Twelve of these are needed a year. Each joins a motor shaft to the ring of rollers of a 100 mm omniwheel. Datum: the wheel's middle plane, z along the shaft toward the motor.

- Shaft: 8 mm, ending at z = -1, with a flat 7.5 mm across that runs to z = 14.
- A thrust bearing, 8 × 16 mm, bears on the hub at z = 15.
- Six fork feet at 60° steps from 0°: 5 mm thick about z = 0, 6.9 mm wide, with round inner ends about a 3.4 mm hole at 18 mm radius.
- A spacer with a 12.2 mm bore sits at z = -2.5. It has 3.4 mm holes at 14 mm radius, at 30°, 150° and 270°.
- Small rollers (14 mm) stand over the feet and large ones (23 mm) between them. The large ones come in to 27 mm radius.
- Loads: 145 N radially at the rim, 2 N m torque.
- The wheel must come off the shaft with hand tools, past the rollers.

Bore, bearing face and spacer seat must run true to each other, so the hub is turned from 6061-T6 and then milled and drilled.

The disc is 52 mm across, 1 mm clear of the large rollers, and 10 mm thick. Six slots, 7 mm wide and 5 mm deep, take the feet flush with 0.1 mm play. The slot walls carry the torque, and the 5 mm left under each foot holds an M3 thread. Three more M3 holes serve the spacer. A 12 mm spigot centres it.

An 18 mm boss reaches the thrust bearing and leaves a 5 mm wall for two M4 set screws, 120° apart. One meets the shaft's flat; 2 N m amounts to 500 N at the shaft's surface. They sit at z = 11.5 in line with small rollers, whose tops are at z = 7, so a key passes. A large roller would block it.

The part in CadQuery (millimetres):

```python
"""Wheel hub."""

import math
import cadquery as cq

EDGE = 0.3  # lead-in on bores, spigots and turned edges
PAIRS = 6  # of a large and a small roller
STEP = 360 / PAIRS
FORK_T = 5
FOOT_AT = 18
FOOT_W = 7
FOOT_EDGE = 0.5
HUB_D, HUB_TOP, BOSS_D, BOSS_TOP = 52, 7.5, 18, 15
SET_SCREW_Z = 11.5
SET_SCREWS = (0, 120)
SPIGOT_D = 12
SPIGOT_H = 3
COVER_SCREW_AT = 14
SHAFT_D = 8


def polar(r, angle):
    return r * math.cos(math.radians(angle)), r * math.sin(math.radians(angle))


FOOT_HOLES = [polar(FOOT_AT, k * STEP) for k in range(PAIRS)]
COVER_HOLES = [polar(COVER_SCREW_AT, STEP / 2 + k * 120) for k in range(3)]

low = -FORK_T / 2
hub = (
    cq.Workplane("XZ")
    .polyline([(SHAFT_D / 2, low - SPIGOT_H), (SPIGOT_D / 2, low - SPIGOT_H), (SPIGOT_D / 2, low), (HUB_D / 2, low), (HUB_D / 2, HUB_TOP),
               (BOSS_D / 2, HUB_TOP), (BOSS_D / 2, BOSS_TOP), (SHAFT_D / 2, BOSS_TOP)])
    .close()
    .revolve(360, (0, 0), (0, 1))
)
hub = hub.faces("<Z or >Z").edges().chamfer(EDGE)
hub = hub.edges("%CIRCLE").edges(cq.selectors.RadiusNthSelector(-1)).chamfer(EDGE)

# seats for the forks' feet
feet = cq.Workplane("XY", origin=(0, 0, low)).polarArray((FOOT_AT + HUB_D / 2) / 2, 0, 360, PAIRS)
hub = hub.cut(feet.slot2D(HUB_D / 2 - FOOT_AT + FOOT_W, FOOT_W).extrude(FORK_T))

feet = cq.Workplane("XY", origin=(0, 0, low)).polarArray((FOOT_AT + HUB_D / 2) / 2, 0, 360, PAIRS)
foot_w = FOOT_W + 2 * FOOT_EDGE
hub = hub.cut(feet.slot2D(HUB_D / 2 - FOOT_AT + foot_w, foot_w).extrude(FOOT_EDGE, taper=45))

hub = hub.cut(cq.Workplane("XY").pushPoints(FOOT_HOLES + COVER_HOLES).circle(3 / 2).extrude(BOSS_TOP, both=True))

set_screw = cq.Workplane("YZ").center(0, SET_SCREW_Z).circle(4 / 2).extrude(BOSS_D)
for a in SET_SCREWS:
    hub = hub.cut(set_screw.rotate((0, 0, 0), (0, 0, 1), a))

result = hub
```
